A downward-looking camera reads floor codes at the centre of a warehouse robot, and this support holds it 40 mm above the chassis floor plate, measured from that plate's top to the camera's flange. The camera weighs 150 g and has a 64 mm square flange with M3 screws on a 52 mm square and a 54 mm ring light that points down through a 70 mm hole in the plate; two M5 threads in the plate lie 54 mm ahead of and behind the optical axis. The robot jolts over 5 mm floor steps, and 1,500 supports are needed a year.

The camera has to sit level over a hole with nothing in its view, and a hat-shaped strip does that with two feet and a bridge. I laser-cut it from 3 mm DC01 and bend it four times, at an inside radius of 3 mm. It is 70 mm wide, a little more than the camera's flange.

The legs stand 80 mm apart between their mid-planes, outside the ring light's view of the floor hole. A 58 mm opening in the bridge lets the 54 mm light through with 2 mm all round.

For 150 g strength is no question. The 3 mm sheet gives stiffness against jolts and lets the M3 holes be tapped straight into it, six pitches deep, so no loose nuts sit under the camera. The feet have 5.5 mm clearance holes, enough to square the camera up before tightening. Zinc plating is all the finish it needs.

The part in build123d (millimetres):

```python
"""Camera bracket."""

from build123d import *

BASE_Z = 30
BRACKET_T = 3
CAMERA_HOLES = 52
CAMERA_OPENING = 58
CAMERA_Z = 70
CAMERA_FEET = 108
CLEAR = {3: 3.4, 4: 4.5, 5: 5.5, 6: 6.6, 8: 9, 10: 11}


def grid(dx, dy, x=0, y=0):
    """The corners of a rectangle about (x, y); two points if one side is 0."""
    return [(x + u, y + v) for u in sorted({-dx / 2, dx / 2}) for v in sorted({-dy / 2, dy / 2})]


def folded(points, thickness, radius=None):
    """The section of a bent sheet whose middle runs through the points; the inside radius is one thickness unless given."""
    with BuildSketch() as section:
        with BuildLine():
            FilletPolyline(*points, radius=(radius or thickness) + thickness / 2)
        trace(line_width=thickness)
    return section.sketch


CAMERA_FOLD = [(-64, BRACKET_T / 2), (-40, BRACKET_T / 2), (-40, CAMERA_Z - BASE_Z - BRACKET_T / 2), (40, CAMERA_Z - BASE_Z - BRACKET_T / 2), (40, BRACKET_T / 2), (64, BRACKET_T / 2)]
CAMERA_BRACKET_W = 70
CAMERA_SCREWS = grid(CAMERA_HOLES, CAMERA_HOLES)

with BuildPart() as bracket:
    with BuildSketch(Plane.XZ):
        add(folded(CAMERA_FOLD, BRACKET_T))
    extrude(amount=CAMERA_BRACKET_W / 2, both=True)
    Hole(CAMERA_OPENING / 2)
    with Locations(*CAMERA_SCREWS):
        Hole(1.5)
    with Locations(*grid(CAMERA_FEET, 0)):
        Hole(CLEAR[5] / 2)

result = bracket.part
```
